This is the face of a cable panel in a 10-inch cabinet. It carries three snap-on cord rings and covers one rack unit.

Datum: centre of the front face, x along, y upright.

- Width 254 mm; unit pitch 44.45 mm, with panels above and below.
- M6 screws with 12 mm washers at x ±118.25, y ±15.875. Rail spacing can be out by 3 mm in total.
- 222 mm clear between the rails; at most 10 mm deep behind the face.
- Rings at x = 0 and ±96.5. Each has, from its own centre:
  - two latch legs, 14 mm along x, spanning y 4.8 to 6 and mirrored, with barbs 0.8 mm further out;
  - a tongue, 1.6 along x by 2.8, at y +0.7;
  - 3 mm pegs at y ±11.5, which spread in y during fitting;
  - heels bearing at y ±16, over 18 mm along x.
- The latches grip 1.1 mm unsprung and should be sprung open by 0.2 to 0.3 mm.
- A 50 N push at the middle: 1 mm of bending at most.
- At most 150 g. Indoors. 4,000 a year.

The grip sets the thickness: 1.1 mm plus 0.2 to 0.3 mm of spring. A 1.2 mm DC01 steel sheet with 0.08 mm of powder on each face gives 1.36 mm. A 1.5 mm sheet would also exceed 150 g.

Flat, this sheet would bend 10 mm under the push. Two rearward flanges, 8 mm deep overall, bring that to about 0.3 mm. They are 206 mm long to pass between the rails, and reliefs at their ends leave the ears flat. The height of 43.7 mm grows to 43.86 mm with the coat and still clears the neighbours.

At 4,000 a year the blank is turret punched, then folded on a press brake, so every opening is a plain slot. The ear slots are 10 × 7 mm and take up 3.8 mm of spacing error. The latch slots have their outer edges at y ±6.1, which leaves the barbs 0.7 mm of bare sheet to hold. The peg slots are longer in y, so the pegs can spread. The web between tongue and latch slots is 1.2 mm, one thickness.

CAD program (CadQuery, mm):

```python
"""Plate. Channel with two flat ears; its face is z = 0."""

import cadquery as cq

PANEL_L, PANEL_W, SHEET = 254, 43.7, 1.2
FLANGE_L, FLANGE_H, BEND_R = 206, 8, 1.2
RACK_X, RACK_Y = 236.5, 31.75  # hole centres of one unit of a 10-inch rack, for M6
SLOT_L, SLOT_W = 10, 7
RELIEF_W, RELIEF_DEPTH = 1.5, 3.6  # a bend relief at each flange end
RINGS, RING_PITCH = 3, 96.5
LATCH_Y = 6
LATCH_W = 14
TONGUE_L = 2.8
TONGUE_T = 1.6
TONGUE_Y = 0.7  # off centre: the ring goes in one way round only
PEG_Y = 11.5
PEG_D = 3
LEG_PLAY, TONGUE_PLAY, PEG_PLAY, END_PLAY = 0.1, 0.2, 0.25, 0.4  # a side; the powder takes 0.08 of each
LATCH_SLOT = (LATCH_W + 2 * END_PLAY, 2.6)
LATCH_SLOT_PITCH = 2 * (LATCH_Y + LEG_PLAY) - LATCH_SLOT[1]
TONGUE_SLOT = (TONGUE_T + 2 * END_PLAY, TONGUE_L + 2 * TONGUE_PLAY)
PEG_SLOT = (PEG_D + 1.5, PEG_D + 2 * PEG_PLAY)  # long, so that the feet can spread

# Channel
inside = (
    cq.Workplane("YZ")
    .center(0, -SHEET - FLANGE_H)
    .rect(PANEL_W - 2 * SHEET, 2 * FLANGE_H)
    .extrude(FLANGE_L / 2, both=True)
    .edges("|X")
    .fillet(BEND_R)
)
channel = (
    cq.Workplane("YZ")
    .center(0, -FLANGE_H / 2)
    .rect(PANEL_W, FLANGE_H)
    .extrude(FLANGE_L / 2, both=True)
    .edges("|X and >Z")
    .fillet(BEND_R + SHEET)
    .cut(inside)
)

# Ears
plate = (
    cq.Workplane("XY")
    .rarray((PANEL_L + FLANGE_L) / 2, 1, 2, 1)
    .rect((PANEL_L - FLANGE_L) / 2, PANEL_W)
    .extrude(-SHEET)
    .union(channel)
)

# Rack slots, bend reliefs and the seats of the rings
plate = (
    plate.rarray(RACK_X, RACK_Y, 2, 2)
    .slot2D(SLOT_L, SLOT_W)
    .cutBlind(-SHEET)
    .rarray(FLANGE_L + RELIEF_W, PANEL_W, 2, 2)
    .slot2D(2 * RELIEF_DEPTH, RELIEF_W, 90)
    .cutBlind(-SHEET)
    .rarray(RING_PITCH, LATCH_SLOT_PITCH, RINGS, 2)
    .rect(*LATCH_SLOT)
    .cutBlind(-SHEET)
    .rarray(RING_PITCH, 2 * PEG_Y, RINGS, 2)
    .slot2D(*PEG_SLOT, 90)
    .cutBlind(-SHEET)
    .center(0, TONGUE_Y)
    .rarray(RING_PITCH, 1, RINGS, 1)
    .rect(*TONGUE_SLOT)
    .cutBlind(-SHEET)
)

result = plate
```
